To float level, a small underwater vehicle carries trim weights under its lower deck, and crews add or remove them on the quay when they move between fresh and salt water. Each weight should change the lift by about 0.7 N. The weights stack against the deck's flat underside, up to four deep, on two M4 screws 88 mm apart. Their centre of mass must lie 12 mm aft of the line through those screws. The deck stands 17 mm above the ground. Other screw heads, 7 mm across, stand 42 mm ahead of that line and 48 mm aft of it, 43 mm each side of the middle. The yearly need is 240, for use in sea water.

A change of 0.7 N in water needs about 82 g of steel. Stainless steel 316 stands sea water bare, and its density keeps the stack thin.

A plate 100 x 52 x 2 has a volume of 10.3 cm³. That weighs 82 g in air and 72 g in water, or 0.7 N. Four plates are 8 mm deep, so about 7 mm stays between a low screw head and the ground.

The two 4.5 holes sit 12 ahead of the plate's middle, which puts the weight where the trim needs it. From the screw line the plate reaches 14 forward and 38 aft, clear of the other screw heads.

It is laser-cut flat, with no bend or thread, then tumbled and passivated. The corners have a radius of 5 for bare hands.

CAD program (build123d, mm):

```python
"""Ballast plate. Origin in the middle of its lower face, 12 aft of the line through the screws; x runs to port, y aft, z up."""

from build123d import *

SIDES = (1, -1)  # port, starboard
CLEAR = {2: 2.4, 2.2: 2.5, 2.5: 2.9, 3: 3.4, 3.5: 3.9, 4: 4.5, 5: 5.3}
BALLAST = (100, 52, 2)
BALLAST_HOLE = (44, -12)
CUT = Mode.SUBTRACT

with BuildPart() as plate:
    with BuildSketch():
        RectangleRounded(*BALLAST[:2], 5)
        with Locations(*[(s * BALLAST_HOLE[0], BALLAST_HOLE[1]) for s in SIDES]):
            Circle(CLEAR[4] / 2, mode=CUT)
    extrude(amount=BALLAST[2])

result = plate.part
```
